Each of three vacuum pump stages needs a part that holds its working diaphragm above the deck; in stage one it also clamps a second diaphragm below, and joins the room between them to the inlet. From a datum on the chamber axis at deck level, the deck has a 60 mm opening, a 67.8 × 4.2 mm counterbore and a 4.2 mm hole, 5 mm deep, at x 16.5, y −35.3; both diaphragms have a 2 mm web and a 4 mm high bead, 65 to 67.4 mm across, and the chamber roof rests at z 15.5, its 67.6 mm spigot reaching 1 mm lower and its 62.6 mm lip 2.5 mm lower. The inlet connection passes a 10.3 mm eye above that hole to a 3 × 2 mm O-ring under the manifold at z 24.5, a 39 mm rod head enters from above and strokes 5 mm, clamping is 4.5 kN (nine screws × 1.5 kN / 3), the gas carries water and ethanol vapour, and 6,000 are needed yearly.

The ring must seal two diaphragms, carry 4.5 kN and stand water and ethanol vapour, so I mould it in PPS with 40% glass; 6,000 a year carry the mould. Its rim seats hard on the deck, which fixes the squeeze: the web goes from 2 to 1.7 mm and the bead from 4 to 3.2 mm. The upper nest repeats those sizes. The rim's 227 mm² then sees about 4,500 / 227 = 20 N/mm².

A ledge narrows the bore to 51 mm, which still passes the rod head. Vacuum pulls the lower diaphragm up against it, so its underside is rounded to 8 mm.

A 10 mm column carries the inlet passage, with a 4 mm peg below to set the angle. It stops 0.2 mm short of the manifold, so the rim takes the clamping. The 2.5 mm cross hole rises inward at 25°: the drill comes in over the opposite rim, and the column's outer wall stays whole.

The model, in CadQuery:

```python
"""Spacer ring. One ring serves all stages. On the first, its column joins the room under the diaphragm to the inlet."""

import math
import cadquery as cq

opening_d = 60
ring_d, nest_d, nest_depth, lip_d, spigot_h, ring_h = 70, 67.8, 4.2, 62.6, 1, 15.5
web_gap = 1.7
plate_t = 9
key_r, key_angle, key_d, peg_d, peg_l = 39, 25, 10, 4, 4  # each ring's column has a peg in the deck and passes through an eye of the plate
key_x, key_y = key_r * math.sin(math.radians(key_angle)), -key_r * math.cos(math.radians(key_angle))
balance_d = 2.5
balance_z = 3.4
balance_slope = 25
balance_gland = 1.5


def turned(profile):
    """Revolves points (radius, height); a third number rounds that corner."""
    points = [point[:2] for point in profile]
    sketch = cq.Sketch().polygon([*points, points[0]])
    for r, z, rounding in [point for point in profile if len(point) > 2]:
        sketch = sketch.vertices(cq.selectors.NearestToPointSelector((r, z, 0))).fillet(rounding).reset()
    return cq.Workplane("XZ").placeSketch(sketch).revolve(360, (0, 0, 0), (0, 1, 0))


lip_z = web_gap - nest_depth
nest_spigot = [(lip_d / 2, lip_z), (lip_d / 2, -spigot_h), (nest_d / 2 - 0.1, -spigot_h), (nest_d / 2 - 0.1, 0)]
ledge_r, ledge_z, floor_h = 25.5, -0.7, ring_h - nest_depth
ring_bore = [(nest_d / 2 + 0.05, ring_h), (nest_d / 2, floor_h), (opening_d / 2, floor_h, 0.8), (opening_d / 2 - 0.15, 1.5, 1), (ledge_r + 0.1, 0.6), (ledge_r, ledge_z), (28, lip_z, 8)]
column_h = ring_h + plate_t - 0.2
balance_hole = (
    cq.Workplane("XY")
    .circle(balance_d / 2)
    .extrude(15)
    .rotate((0, 0, 0), (1, 0, 0), balance_slope - 90)
    .rotate((0, 0, 0), (0, 0, 1), key_angle)
    .translate((key_x, key_y, balance_z))
)

cup_r, cup_z = 3.8, ring_h + plate_t - balance_gland
column = turned([(0, -peg_l), (peg_d / 2 - 0.5, -peg_l), (peg_d / 2, 0.8 - peg_l), (peg_d / 2 + 0.03, 0), (key_d / 2 - 0.15, 0), (key_d / 2, ring_h), (key_d / 2 - 0.1, column_h),
                 (cup_r, column_h), (cup_r, cup_z), (1.6, cup_z), (1.4, balance_z - 1.5), (0, balance_z - 1.5)])
ring = (
    turned([*nest_spigot, (ring_d / 2 - 0.15, 0), (ring_d / 2, ring_h), *ring_bore])
    .union(column.translate((key_x, key_y, 0)))
    .cut(balance_hole)
)

result = ring
```
